A palletizing robot stands on a low steel floor base. This part forms one long side of it, under the deck. Heights are above the floor.

- The deck is 1500 mm long, and its underside is at 123 mm.
- The lower edge stays about 10 mm off the floor, so that only the levelling feet touch.
- The feet bear on seats fixed to this part near its ends, 1424 mm apart.
- When a brake catches the arm stretched out over this side, up to 5 kN come down near the middle.
- Brackets for pallet sensors need M5 threads 722 mm from the middle at 61 mm, and 672 mm from it at 30 mm, toward both ends.
- End walls, cross ribs and anchor ears also attach here.
- 1000 a year.

Taken alone, the wall is a beam on two feet. In the worst case it bends with 5000 × 1424 / 4 = 1.78 million N mm. A plate 112 mm high and 8 mm thick has a section modulus of 16 700 mm³, so the stress is 107 MPa. S235 carries that without help from the deck, and it welds readily to everything that attaches here.

So the part stays a plain rectangle, 1500 × 112 × 8 mm, laser-cut and welded in. Folding a flange along the edge would add stiffness, but the deck welded on top already does that. The 8 mm also give the M5 threads ten full turns, so the sensor brackets need no weld nuts. The threads are cut while the plate is still flat and easy to handle.

The part in CadQuery (millimetres):

```python
"""Side wall, lying flat: y = 0 is its lower edge, 11 above the floor, and the face at z = 8 points outward."""

import cadquery as cq

LONG, TOP, LOW, DECK, PLATE = 1500, 135, 11, 12, 8
EAR_SCREWS = [(722, 61), (672, 30)]  # along the side wall, and above the floor
WALL_HIGH = TOP - DECK - LOW


def ear_screws():
    return [(side * along, high - LOW) for along, high in EAR_SCREWS for side in (-1, 1)]


wall = (
    cq.Workplane("XY")
    .box(LONG, WALL_HIGH, PLATE, centered=(True, False, False))
    .faces(">Z")
    .workplane(origin=(0, 0, PLATE))
    .pushPoints(ear_screws())
    .hole(5)
)

result = wall
```
